We need the jaw of a pair of folding needle-nose pliers; two identical ones cross on a rivet, 200,000 a year. Datum: rivet centre, y toward the tip, gripping line at x = 0, nose on the -x side.

The rivet is 5.94 mm. The handle turns 174° on a 4.96 mm barrel at (9.5, -14.4), in a channel 8.2 mm wide. Open, it points backward, leaning 7° outward. Its 1 mm web then ends 1.3 mm past the pivot, toward the jaw, 8 to 9 mm to the inner side, and must stop there. A spring nose of 3 mm radius, 8 mm from the pivot, presses on the jaw with 31 to 60 N and should hold the handle at both ends.

A 1.8 mm cutter plate lies on the crossing plane from y = 9.3 to about 20, backed at x = -8.6 and y = 18.8, with an M2.5 screw at (-5.4, 14.2).

Tips 46 mm out, opening at least 25 mm. The hand gives 300 N, 85 mm from the rivet. Wet, salty use. Folded, keep within 16 mm of x = 0.

The jaw must be hard, rustproof and full of shapes that no sheet has: a tapered nose, teeth, a half lap and a cam. I cast it in 420 stainless by the lost-wax process and harden it to 50 HRC. That steel is not fully rustproof: salt water left on it will pit it. The jaw must be passivated after grinding, and the user told to rinse, dry and oil it after salty use.

It is 8 mm thick, to run in the 8.2 mm channel, and tapers to 3 mm at the tip. The lap bears on a ground pad of 8.4 mm radius. The cast floor round it lies 0.5 mm back, so only the pad and the cutter's seat need grinding there. The cutter's pocket has a full-thickness wall behind it, which takes the cutting force instead of the screw.

A shoulder on the tang meets the web's end. Beyond it the tang is a 5.6 mm radius cam with two flats 4.4 mm from the pivot, onto which the spring nose settles at either end of the swing.

Fourteen fine teeth fall away by 0.1 mm toward the rivet, so the tips meet first. Coarser teeth behind them line a hollow for round work. Flank and heel stop the jaws at 37°, which opens the tips 29 mm.

The part in CadQuery (millimetres):

```python
"""Jaw."""

from math import acos, atan2, cos, degrees, hypot, radians, sin, tan
import cadquery as cq


def polar(r, angle, about=(0, 0)):
    return about[0] + r * cos(radians(angle)), about[1] + r * sin(radians(angle))


def turned(point, angle):
    return polar(hypot(*point), degrees(atan2(point[1], point[0])) + angle)


def arc(r, start, end):
    """The corners of an outline that runs round the origin from one angle to another."""
    step = (end - start) / 4
    return [polar(r, start), *[(*polar(r / cos(radians(step)), start + k * step), r - 0.01) for k in (1, 3)], polar(r, end)]


JAW_OPEN, JAW_LENGTH, HUB_R, NOSE_START, BACK_CHAMFER = 18.5, 46, 8.9, 19, 0.8
JAW_HALF = 4
NOSE_HALF = 1.5
PAD_R, PAD_END, RELIEF = 8.4, 17.3, 0.5  # the lap bears on a ground pad, clear of the cast floor round it
TANG_PIVOT, SPLAY = (9.5, -14.4), 7
TANG_R, TANG_FLAT, TANG_LEAN = 5.6, 4.4, 5  # a cam with two flats, on which the handle spring draws the handle open and folded
JAW_RIVET = (6, 7.5)  # hole, head
FINE_PITCH, FINE_DEPTH, FINE_TEETH, GRIP_GAP = 1, 0.35, 14, 0.1  # the tips meet first
COARSE_PITCH, COARSE_DEPTH, COARSE_CRESTS = 2.2, 0.9, (-0.3, -1.4, -2.1, -2.3, -1.9)
JAW_BACK = [(-2.2, JAW_LENGTH), (-14.2, 10)]
FLANK = [(10.2, 2.4), (12, -5.4)]
POCKET_X = -8.6
POCKET_Y = 18.8
INSERT_SCREW = (-5.4, 14.2)
INSERT_THREAD = 2.5
WEB_Y = -9
WEB_START = -1.3
TAIL_END = 96.5
EAR_Y = 8.6
EAR_R = 4
FOLD = 180 - SPLAY + degrees(atan2(TANG_PIVOT[0] - EAR_Y, TAIL_END - EAR_R))
NOSE_R = 3
NOSE_OFFSET = 3.1
NOSE = polar(NOSE_OFFSET, -TANG_LEAN, polar(TANG_FLAT + NOSE_R, -90 - TANG_LEAN))
PIVOT_HOLE = 5


def outline(sketch, corners):
    """Draw a closed outline of (x, y) or (x, y, fillet radius) corners on a workplane."""
    points = [cq.Vector(*c[:2]) for c in corners]
    for i, (corner, point) in enumerate(zip(corners, points)):
        radius = corner[2] if len(corner) > 2 else 0
        start = point
        if radius:
            before = (points[i - 1] - point).normalized()
            after = (points[(i + 1) % len(points)] - point).normalized()
            half = before.getAngle(after) / 2
            start = point + before * (radius / tan(half))
            middle = point + (before + after).normalized() * (radius / sin(half) - radius)
            end = point + after * (radius / tan(half))
        sketch = sketch.lineTo(start.x, start.y) if i else sketch.moveTo(start.x, start.y)
        if radius:
            sketch = sketch.threePointArc((middle.x, middle.y), (end.x, end.y))
    return sketch.close()


def jaw_outline():
    on_tang = lambda u, v, *r: (*polar(v, SPLAY, polar(u, SPLAY - 90, TANG_PIVOT)), *r)
    middle = degrees(atan2(NOSE[1], NOSE[0])) + FOLD / 2
    corner = -90 - TANG_LEAN + degrees(acos(TANG_FLAT / (TANG_R + 0.015)))
    start, end = ((*polar(TANG_R + 0.015, angle), 0.6) for angle in (corner, 2 * middle - corner))
    cam = [(WEB_START, start[1] + (start[0] - WEB_START) * tan(radians(TANG_LEAN)), 0.6), start, *arc(TANG_R, corner + 4, 2 * middle - corner - 4)[1:-1], end,
           (*polar(2.2, 2 * middle + 180 + TANG_LEAN, end), 1), (-6, 4.1, 4)]
    grip = JAW_LENGTH - FINE_TEETH * FINE_PITCH
    coarse = [p for k, x in enumerate(COARSE_CRESTS) for p in ((x, grip - 0.6 - k * COARSE_PITCH), (x - COARSE_DEPTH - 0.3 * (k < 2), grip - 0.6 - (k + 0.5) * COARSE_PITCH))]
    fine = [(-FINE_DEPTH * (k % 2) - GRIP_GAP * k / FINE_TEETH / 2, JAW_LENGTH - k * FINE_PITCH / 2) for k in range(2 * FINE_TEETH + 1)]
    return [*JAW_BACK, (-11.2, -1.8, 12), (-5.8, -HUB_R - 0.3, 8), (0.3, -HUB_R - 0.3, 1.2), on_tang(WEB_START, WEB_Y + 0.1), *[on_tang(*c) for c in cam],
            FLANK[1], (*FLANK[0], 2), (3.4, HUB_R, 8), (-2.4, HUB_R, 0.8), (-1.6, 11.6, 1), (-1.6, 20.4), *coarse[::-1], *fine[::-1]]


heel = [turned((-x, y), -2 * JAW_OPEN) for x, y in FLANK]  # the other jaw's flank stops here when they are open
(x0, y0), (x1, y1) = heel
on_heel = lambda x: (x, y0 + (y1 - y0) * (x - x0) / (x1 - x0))

# half lap, and the insert's pocket
lap = (
    outline(
        cq.Workplane("XY", origin=(0, 0, RELIEF)),
        [(-0.6, 22), (-2.6, POCKET_Y, 1.4), (POCKET_X, POCKET_Y, 2), (*on_heel(POCKET_X), 0.5), on_heel(-18), (-18, -11), (3.5, -11, 10), (17, -4.5), (17, 22)],
    )
    .extrude(-2 * JAW_HALF)
    .faces(">Z").edges().fillet(RELIEF)
)
pad = cq.Workplane("XY").circle(PAD_R).extrude(RELIEF).union(
    outline(
        cq.Workplane("XY"),
        [(0, 0), (0, PAD_END), (POCKET_X + RELIEF + 0.1, PAD_END, 1), (POCKET_X + RELIEF + 0.1, 0)],
    ).extrude(RELIEF)
)
lap = lap.cut(pad)

# needle nose
nose = outline(
    cq.Workplane("YZ", origin=(-20, 0, 0)),
    [(NOSE_START, JAW_HALF), (JAW_LENGTH, NOSE_HALF), (JAW_LENGTH + 1, NOSE_HALF), (JAW_LENGTH + 1, JAW_HALF)],
).extrude(40)

jaw = (
    outline(cq.Workplane("XY", origin=(0, 0, -JAW_HALF)), jaw_outline())
    .extrude(2 * JAW_HALF)
    .cut(lap)
    .cut(nose)
    .cut(nose.mirror("XY"))
)

along_back = cq.Vector(*JAW_BACK[1]) - cq.Vector(*JAW_BACK[0])
back = cq.selectors.DirectionMinMaxSelector(cq.Vector(along_back.y, -along_back.x, 0))
jaw = jaw.faces(back).edges().filter(lambda e: abs(e.Center().z) > 1).chamfer(BACK_CHAMFER)

result = (
    jaw.faces(">Z").workplane(origin=(0, 0, 0))
    .cskHole(JAW_RIVET[0], JAW_RIVET[1], 90)
    .pushPoints([TANG_PIVOT]).hole(PIVOT_HOLE)
    .pushPoints([INSERT_SCREW]).hole(INSERT_THREAD)
)
```
